Two parallel rods carry a wire grill, and you are designing one of them. We need 800 a year. Measure along the rod from where it crosses over the side of a shelf; outward is positive.

- Shelf side: 8 mm rod, beneath yours at 0.
- Shelf bar: 8 mm rod, above yours at −77 mm. The grill's weight wedges your rod between the two. It must not slip from under the bar when nudged.
- 22 stainless wires are resistance welded on top, from −57 to +405 mm.
- A wooden grip starts at +560 mm, with a blind hole 60 mm deep for bonding.

When the loaded grill is lifted by its grips, each rod carries 25 N, its own weight included, centred at +174 mm. Nothing may stay bent. The inner end is over a wood fire; food touches the rod, so no coatings.

The lift is the hard case. The load is 560 − 174 = 386 mm from the grip, so the rod sees 25 × 386 = 9,650 N·mm where it enters the wood. In 8 mm rod that is 192 MPa, just under the 210 MPa at which 304 yields. A 7 mm rod would reach about 286 MPa and stay bent.

304 stainless needs no coating and welds well to the stainless wires.

The rod is straight, cut to 767 mm: 60 mm fills the grip's hole, and the inner end runs to −147 mm, 70 mm past the bar, so a nudge does not free it. Both ends have a 1 mm chamfer, which helps the prong find its way under the bar and the other end enter the glue hole.

The part in OpenSCAD (millimetres):

```openscad
// Grill rod, along z. Its end in the grip is at z = 0, which is +620 mm in the brief; +z points outward.

$fn = 96;

rod_d = 8;
rod_chamfer = 1;
prong_l = 90;
stem_l = 155;
wires = 22;
wire_pitch = 22;
tang_l = 60;
rod_l = prong_l + (wires - 1) * wire_pitch + stem_l + tang_l;

module grill_rod() {
    r = rod_d / 2;
    rotate_extrude()
        polygon([
            [0, -rod_l],
            [r - rod_chamfer, -rod_l],
            [r, -rod_l + rod_chamfer],
            [r, -rod_chamfer],
            [r - rod_chamfer, 0],
            [0, 0]
        ]);
}

grill_rod();
```
